Design a support that carries one side of a camera shelf on an upright mast. One stands on each side of the mast, 40 a year in all.

Datum: the line where the mast's flat face meets the shelf's underside.

- Mast face: 90 mm wide, with two upright slots 45 mm apart. They take M8 slot nuts at any height.
- Shelf: aluminium, 12 mm thick, with two M6 threads 79 mm out from the face and 45 mm apart. It closes round the mast, which takes sideways pushes.
- A hand pressing on the shelf's end loads the support with 260 N downward at the M6 threads.
- A rod's lock nut, 20.8 mm across corners, hangs under the shelf 97 mm out and 45 mm to one side of the middle. The rod carries a 140 mm ball, its middle 164 mm below the shelf, which is screwed on last. Keep clear of both.
- Screws must be reachable with the shelf in place.
- Indoors, in view.

One strip with two bends does the job. It lies flat on the mast, slants outward and ends flat under the shelf. 

The strip is 4 mm S235, 76 mm wide, laser-cut, bent on the brake and painted. 260 N at 77 mm from the strip's middle gives 20 N m in the upright leg. It is weakest across the two 9 mm screw holes, where 58 mm of width remain: 58 × 4² / 6 = 155 mm³, so about 130 MPa against a yield of 235.

The slant leaves the mast 118 mm below the shelf, and the M8 screws sit at 150 mm, where a key comes in straight while the rod's ball is off. With the ball on, only 20 mm are left in front of the nearer screw's head, so it must be unscrewed first. The top foot ends 89 mm out, 10 mm beyond its screws. Both its corners are rounded to 6 mm, which leaves 2.7 mm to the rod's lock nut. A square corner would pass the nut by only 0.2 mm, and the M6 screws have 0.3 mm of play each way in their holes, so the two could touch.

The model, in build123d:

```python
"""Brace."""

from collections import namedtuple
from build123d import *

Metric = namedtuple("Metric", "pitch core clear head socket")
METRIC = {  # ISO 261 threads and ISO 4762 heads
    3: Metric(0.5, 2.5, 3.4, 5.5, 2.5),
    4: Metric(0.7, 3.3, 4.5, 7, 3),
    5: Metric(0.8, 4.2, 5.5, 8.5, 4),
    6: Metric(1, 5, 6.6, 10, 5),
    8: Metric(1.25, 6.8, 9, 13, 6),
    10: Metric(1.5, 8.5, 11, 16, 8),
    12: Metric(1.75, 10.2, 13.5, 18, 10),
    16: Metric(2, 14, 18, 24, 14),
    20: Metric(2.5, 17.5, 22, 30, 17),
}
MAST_SLOT = 22.5
BRACE_OUT, BRACE_HIGH, BRACE_WIDE, BRACE_FOOT, STRAP = 55, 130, 76, 34, 4
BRACE_CORNER = 6  # of the top foot, clear of the rod's lock nut
X, Y, Z = Vector(1, 0, 0), Vector(0, 1, 0), Vector(0, 0, 1)
Cut = namedtuple("Cut", "kind plane points d depth pitch blind lead", defaults=(0, False, 0))
Pocket = namedtuple("Pocket", "plane sketch depth")


def facing(way, x=0, y=0, z=0, along=None):
    """The plane through a point that looks that way."""
    return Plane((x, y, z), x_dir=along or (Y if abs(way.X) > 0.9 else X), z_dir=way)


def drilled(plane, points, d, depth):
    return Cut("drill", plane, points, d, depth)


def cleared(plane, points, m, depth):
    return drilled(plane, points, METRIC[m].clear, depth)


def tap_drill(c):
    return METRIC[c.d].core if c.pitch == METRIC[c.d].pitch else c.d - c.pitch


def machine(*cuts):
    """Takes holes, seats and pockets out of the part that is being built."""
    for c in cuts:
        if isinstance(c, Pocket):
            extrude(c.plane * c.sketch(), amount=c.depth, dir=-c.plane.z_dir, mode=Mode.SUBTRACT)
            continue
        r = c.d / 2
        side = [(r + c.lead, 0), (r, -c.lead)] if c.lead else [(r, 0)]
        side.append((r, -c.depth))
        if c.kind == "tap" and c.blind:  # the tap drill runs on three pitches
            side += [(tap_drill(c) / 2, -c.depth), (tap_drill(c) / 2, -c.depth - 3 * c.pitch)]
        tool = Solid.revolve(Face(Wire.make_polygon([(u, 0, v) for u, v in [(0, 0), *side, (0, side[-1][1])]])), 360, Axis.Z)
        add([c.plane.location * Pos(*p) * tool for p in c.points], mode=Mode.SUBTRACT)


def anticlockwise(points):
    return points if sum(a[0] * b[1] - a[1] * b[0] for a, b in zip(points, points[1:] + points[:1])) > 0 else points[::-1]


def outline(points):
    """A face through corners (u, v) or (u, v, radius)."""
    with BuildSketch() as sketch:
        Polygon(*[p[:2] for p in anticlockwise(list(points))], align=None)
        for u, v, radius in (p for p in points if len(p) == 3 and p[2]):
            fillet(sketch.vertices().sort_by_distance((u, v, 0))[0], radius)
    return sketch.sketch


def bent(path, thick):
    """The edge view of a strip that follows a centre line, bent to an inside radius of one thickness."""
    points, sides = [Vector(*p) for p in path], ([], [])
    ways = [(b - a).normalized() for a, b in zip(points, points[1:])]
    for p, u, v in zip(points, ways[:1] + ways, ways + ways[-1:]):
        mitre, turn = Z.cross(u + v) * (thick / 2 / (1 + u.dot(v))), u.cross(v).Z
        for side, sign in zip(sides, (1, -1)):
            q = p + mitre * sign
            side.append((q.X, q.Y, 0 if abs(turn) < 1e-6 else thick if turn * sign > 0 else 2 * thick))
    return outline(sides[0] + sides[1][::-1])


SLOT_PAIR = [(0, -MAST_SLOT), (0, MAST_SLOT)]
BRACE_PATH = [(STRAP / 2, -BRACE_HIGH - BRACE_FOOT), (STRAP / 2, 12 - BRACE_HIGH), (BRACE_OUT, -STRAP / 2), (BRACE_OUT + BRACE_FOOT, -STRAP / 2)]
BRACE_SCREW_X, BRACE_SCREW_Z = BRACE_OUT + BRACE_FOOT - 10, 14 - BRACE_HIGH - BRACE_FOOT
BRACE_HOLES = [cleared(facing(-Z, BRACE_SCREW_X, 0, -STRAP), SLOT_PAIR, 6, STRAP), cleared(facing(X, STRAP, 0, BRACE_SCREW_Z, Z), SLOT_PAIR, 8, STRAP)]

with BuildPart() as brace:
    extrude(Plane.XZ * bent(BRACE_PATH, STRAP), amount=BRACE_WIDE / 2, both=True)
    fillet(brace.edges().filter_by(Axis.Z).group_by(Axis.X)[-1], BRACE_CORNER)
    machine(*BRACE_HOLES)

result = brace.part
```
